In a robot joint, a thin stainless tube, 18 mm outside, turns with the output shaft and carries its angle to an encoder at the other end. Design the piece that fixes the tube to the shaft.

Take the shaft's end face as zero. It has three M2 threads on a 24.5 mm circle at 60, 180 and 300°, and a hole for a 1 mm gauge lead on the same circle at 0°. An O-ring lies round the tube in a recess in this face, 20.3 mm across and open toward you; your piece must close it. The face sits in a housing bore of 30.04 mm, whose rim is 2 mm further out. The tube ends 4 mm out from the face. M2 screw heads are 3.8 mm across.

The tube only drags a lip seal and a small bearing, 0.1 Nm at most. We need 6,000 a year.

The load is tiny, so the room and the screw heads decide the shape. A plain flange 29.8 mm across and 2 mm thick drops into the 30.04 bore and ends level with its rim. It covers the O-ring's recess all round.

Two millimetres is a short seat for a tube, so a hub of 20.4 mm carries the bore on for another 2 mm, up to the tube's end. It can't be thicker: the M2 heads reach in to a radius of 10.35 mm and the hub stands at 10.2.

The tube is bonded, because its 1 mm wall would suffer from a press fit. The bore is 18.06 mm, which leaves 0.06 for adhesive. Over 4 mm, less a 0.3 mm chamfer at each end, the bond has 192 mm², and 0.1 Nm loads it with only 0.06 MPa.

Three 2.4 mm holes take the screws, and a fourth at 0° passes the gauge lead. The piece is turned from 6061-T6 bar and drilled, with both diameters and the bore concentric from one chucking.

The model, in OpenSCAD:

```openscad
// Large sensor flange. z = 0 is the seam between the joint's two halves; the shaft's end face is z = -66, and outward is -z.

$fn = 96;
eps = 0.01;

BOND = 0.06;
CLEAR = 2.4;  // for an M2 screw

bore = 19;
far_z = -64;
far_pilot = 30;
tube_d = bore - 1;
sensor_pcd = far_pilot - 5.5;

SENSOR_SCREWS = 3;
SENSOR_FLANGE = 2;

edge = 0.3;  // lead-in on each square outer edge
top = far_z - 2;
bottom = top - SENSOR_FLANGE - 2;
inner_r = (tube_d + BOND) / 2;
collar_r = tube_d / 2 + 1.2;
flange_r = far_pilot / 2 - 0.1;

// The half section of the flange and its collar, as (radius, height).
module section() {
    polygon([
        [inner_r, bottom + edge],
        [inner_r + edge, bottom],
        [collar_r - edge, bottom],
        [collar_r, bottom + edge],
        [collar_r, top - SENSOR_FLANGE],
        [flange_r - edge, top - SENSOR_FLANGE],
        [flange_r, top - SENSOR_FLANGE + edge],
        [flange_r, top - edge],
        [flange_r - edge, top],
        [inner_r + edge, top],
        [inner_r, top - edge]
    ]);
}

// A hole from z = 0 down.
module drilled(d, depth) {
    translate([0, 0, -depth - eps])
        cylinder(d = d, h = depth + 2 * eps);
}

// Places on a pitch circle; the first lies half a step from the x axis.
module circle_of(d, count, z = 0) {
    for (k = [0 : count - 1])
        rotate([0, 0, 180 / count + k * 360 / count])
            translate([d / 2, 0, z])
                children();
}

difference() {
    rotate_extrude()
        section();

    circle_of(sensor_pcd, SENSOR_SCREWS, top)
        drilled(CLEAR, SENSOR_FLANGE);
    translate([sensor_pcd / 2, 0, top])
        drilled(CLEAR, SENSOR_FLANGE);
}
```
